A small aircraft spins in hover, and each of its wings turns on a 6 mm tube. This block holds the tube's outer bearing in the frame. Datum: the tube's axis is X, outward; Y runs through the frame, Z up; X = 0 lies on the frame's screw holes.

- Bearing: 6 × 13 × 5 mm, with a 15 × 1 mm flange on its outboard end, seated at X = 4.5.
- Upper frame plates: 1.5 mm thick, inner faces at Y = ±10. Holes at Z = 17: 2.4 mm at X = 0, 2.8 mm at X = −5.
- Lower frame plates: 1 mm thick, inner faces at Y = ±11.5. The same holes at Z = −17.
- Three 1.6 mm motor leads pass through along X, below the bearing.
- Load: 25 N on the bearing in any direction square to X, none along it.
- The turning wing root begins at X = 10.
- Dry use; 10 a year.

The block has to join four plates at two different spacings, hold a bearing and let leads through. Printed PA12 does that in one piece, and ten a year would never repay a mould.

The body is 9 mm wide along the tube and 20 mm deep, so it fills the gap between the upper plates. Its lower end is thickened to 23 mm to meet the lower ones. A 2.5 mm peg at each end drops into the 2.8 mm holes and places the block. It stops 0.2 mm below the plate's outer face. Pilots of 1.8 mm take 2.2 mm tapping screws.

The bore is 12.9 mm for a press fit and is reamed, since a printed bore isn't true enough for a bearing. The model has it at 12.5 mm, to leave the reamer stock. A print can stray by 0.3 mm, more than the 0.1 mm of press: modelled at 12.9 mm, the bore could come out at 13.2 mm and leave the bearing loose, while from 12.5 mm it comes out at 12.8 mm at most, with 0.1 mm still to ream. The lead-in is modelled 0.6 mm deep, of which 0.4 mm is left after reaming. The ring round the reamed bore is 2.55 mm thick. The load is small: 25 N over 13 × 4 mm is 0.5 MPa. Above and below the ring the block is open, 16 mm wide and 4.5 mm high at the middle, which passes the leads and saves mass. It is built with the bore upright.

The model, in CadQuery:

```python
"""Shoulder block. Holds the outer bearing between the upper and the lower frame plates; the motor's leads pass under the bearing."""

import cadquery as cq

PLATE_T, TRUSS_T = 1.5, 1
GAP = 20  # between the upper frame plates
INNER_Y, SPINE_Y, TRUSS_Y = GAP / 2, GAP / 2 + PLATE_T, GAP / 2 + PLATE_T + TRUSS_T
PILOT_22 = 1.8
SHOULDER_X, SHOULDER_Z, SHOULDER_W = 68, 17, 9
CABLE_WAY, CABLE_WAY_RING = (16, 27), 9  # the openings above and below a shoulder's bearing
PEG_D = 2.5
PEG_SINK = 0.2
SHOULDER_PEG_X = 63
LEAD_IN, EDGE = 0.4, 0.3
BEARING_D = 13
BEARING_PRESS = 0.1
REAM_STOCK = 0.4  # on the diameter; the printed bore is reamed to BEARING_D - BEARING_PRESS


def lever(length, hub, tip, width):
    """Two circles on the X axis, joined by their tangents; width is along Y, about the middle."""
    s = (hub - tip) / length
    c = (1 - s * s) ** 0.5
    return (
        cq.Workplane("XZ", origin=(0, width / 2, 0))
        .moveTo(hub * s, hub * c)
        .threePointArc((-hub, 0), (hub * s, -hub * c))
        .lineTo(length + tip * s, -tip * c)
        .threePointArc((length + tip, 0), (length + tip * s, tip * c))
        .close()
        .extrude(width)
    )


def peg(length, d=PEG_D):
    """A pilot peg about Z, with a lead-in at both ends."""
    return cq.Workplane("XY").cylinder(length, d / 2).edges("%CIRCLE").chamfer(EDGE)


def rims(part, radius):
    """The circular edges of one radius."""
    return part.edges("%CIRCLE").filter(lambda e: abs(e.radius() - radius) < 1e-4)


seat, lug = (BEARING_D - BEARING_PRESS - REAM_STOCK) / 2, SHOULDER_X - SHOULDER_PEG_X
block = (
    cq.Workplane("XZ", origin=(0, INNER_Y, 0))
    .slot2D(2 * SHOULDER_Z + SHOULDER_W, SHOULDER_W, 90)
    .extrude(2 * INNER_Y)
    .pushPoints([(-lug / 2, SHOULDER_Z), (-lug / 2, -SHOULDER_Z)])
    .slot2D(lug + PEG_D + 2, PEG_D + 2)
    .extrude(2 * INNER_Y)
)
block = block.union(
    lever(lug, SHOULDER_W / 2 - 0.5, PEG_D / 2 + 0.8, 2 * SPINE_Y)
    .rotate((0, 0, 0), (0, 1, 0), 180)
    .translate((0, 0, -SHOULDER_Z))
)
for z, face in ((SHOULDER_Z, SPINE_Y), (-SHOULDER_Z, TRUSS_Y)):
    block = block.union(
        peg(2 * (face - PEG_SINK)).rotate((0, 0, 0), (1, 0, 0), 90).translate((-lug, 0, z))
    )

ring = cq.Workplane("YZ", origin=(-SHOULDER_W, 0, 0)).circle(CABLE_WAY_RING).extrude(2 * SHOULDER_W)
ways = (
    cq.Workplane("XY")
    .box(2 * SHOULDER_W, *CABLE_WAY)
    .edges("|X")
    .fillet(1)
    .cut(ring)
    .edges("|X")
    .filter(lambda e: abs(e.Center().z) < CABLE_WAY_RING)
    .fillet(0.8)
)
block = block.cut(ways)

block = block.copyWorkplane(cq.Workplane("YZ", origin=(SHOULDER_W, 0, 0))).hole(2 * seat)
block = rims(block, seat).chamfer(LEAD_IN + REAM_STOCK / 2)  # LEAD_IN is left after reaming
block = (
    block.copyWorkplane(cq.Workplane("XZ", origin=(0, -TRUSS_Y, 0)))
    .pushPoints([(0, SHOULDER_Z), (0, -SHOULDER_Z)])
    .hole(PILOT_22)
)

result = block
```
